- Half of a clamp that holds a drone's arm between two hub plates; two equal halves close round the tube.
- Datum: the arm's axis. The tube is 40 mm across. The plates' inner faces lie 24 mm above and below, with M4 bolts 25 mm to either side.
- Each arm has two clamps, 40 mm apart. Bending of 40 N·m loads them with 1 kN each, in opposite directions.
- A quarter of the halves also take a 4 x 6 mm solid pin, which enters a 4.1 mm hole in the top of the tube and sets the arm's roll. All halves are to be alike.
- The weight flies, so it counts.
- 24,000 a year, in a dry housing.

At 24,000 a year the half is die-cast in A380 and used almost as it leaves the die. The tube's seat and the bolt holes are cast; only the 4 mm pin hole is drilled, in every half, so that there is one part to stock.

The body is a shell 2.5 mm thick round the tube and 13 mm long. At 1 kN it presses the tube with about 1,000 / (13 x 40) = 2 MPa. Two posts, 8.5 mm across at the top, lead the bolts' force from the plate into the shell. A third post over the tube supports the plate and gives the pin 4 mm of metal. A thin web ties the three together, which is lighter than a solid block.

Each half stops 0.25 mm short of the axis. The 0.5 mm gap lets the bolts squeeze the tube before the halves meet. Outer faces and holes have 1.5 degrees of draft, all from the joint face.

CAD program (build123d, mm):

```python
"""Arm clamp."""

import math
from build123d import *

TUBE_D = 40
KEY_PIN_D = 4
CLEAR = {3: 3.4, 4: 4.5, 5: 5.5}  # clearance holes
DRAFT = 1
CORE_DRAFT = 1.5
RIB_DRAFT = 3
CAN_D = 96
CLAMP_T = 13
CLAMP_H = 24
CLAMP_BOLT = 25
CLAMP_GAP = 0.5
CLAMP_WALL, CLAMP_POST_D = 2.5, 8.5
UP = (Align.CENTER, Align.CENTER, Align.MIN)
PX = (1, 0, 0)
PZ = (0, 0, 1)


def rod(at, way, d, length, mode=Mode.ADD):
    with Locations(Plane(at, z_dir=way)):
        Cylinder(d / 2, length, align=UP, mode=mode)


def hole(at, way, d, depth):
    rod(at, way, d, depth, Mode.SUBTRACT)


def lean(depth, draft=DRAFT):
    return depth * math.tan(math.radians(draft))


def boss(at, way, d, length, draft=RIB_DRAFT, mode=Mode.ADD):
    """A drafted boss or core pin; d is the diameter at its tip, which lies at that length."""
    with Locations(Plane(at, z_dir=way)):
        Cone(d / 2 + lean(length, draft), d / 2, length, align=UP, mode=mode)


def boom_shell(wall, length=CAN_D, mode=Mode.ADD):
    rod((-length, 0, 0), PX, TUBE_D + 2 * wall, 2 * length, mode)


def cored_holes(spots, d, low, high):
    """The die's pins for through holes; they stand on the joint face."""
    with BuildPart(mode=Mode.PRIVATE) as pins:
        for x, y in spots:
            boss((x, y, low), PZ, d, high - low, CORE_DRAFT)
    return pins.part


def arm_clamp_core():
    with BuildPart(mode=Mode.PRIVATE) as core:
        boom_shell(0)
        add(cored_holes([(0, side * CLAMP_BOLT) for side in (-1, 1)], CLEAR[4], CLAMP_GAP / 2, CLAMP_H))
    return core.part


def arm_clamp_casting():
    joint = CLAMP_GAP / 2
    with BuildPart(mode=Mode.PRIVATE) as clamp:
        boom_shell(CLAMP_WALL)
        with BuildSketch(Plane.XY.offset(joint)):
            Rectangle(CLAMP_T, CAN_D)
        extrude(amount=CLAMP_H, taper=CORE_DRAFT, mode=Mode.INTERSECT)
        with BuildSketch(Plane.XY.offset(CLAMP_H)):
            Rectangle(CLAMP_WALL, 2 * CLAMP_BOLT)
        extrude(amount=joint - CLAMP_H, taper=-CORE_DRAFT)
        for y in (-CLAMP_BOLT, 0, CLAMP_BOLT):
            boss((0, y, joint), PZ, CLAMP_POST_D, CLAMP_H - joint, CORE_DRAFT)
        add(arm_clamp_core(), mode=Mode.SUBTRACT)
    return clamp.part


with BuildPart() as clamp:
    add(arm_clamp_casting())
    hole((0, 0, 0), PZ, KEY_PIN_D, CLAMP_H)

result = clamp.part
```
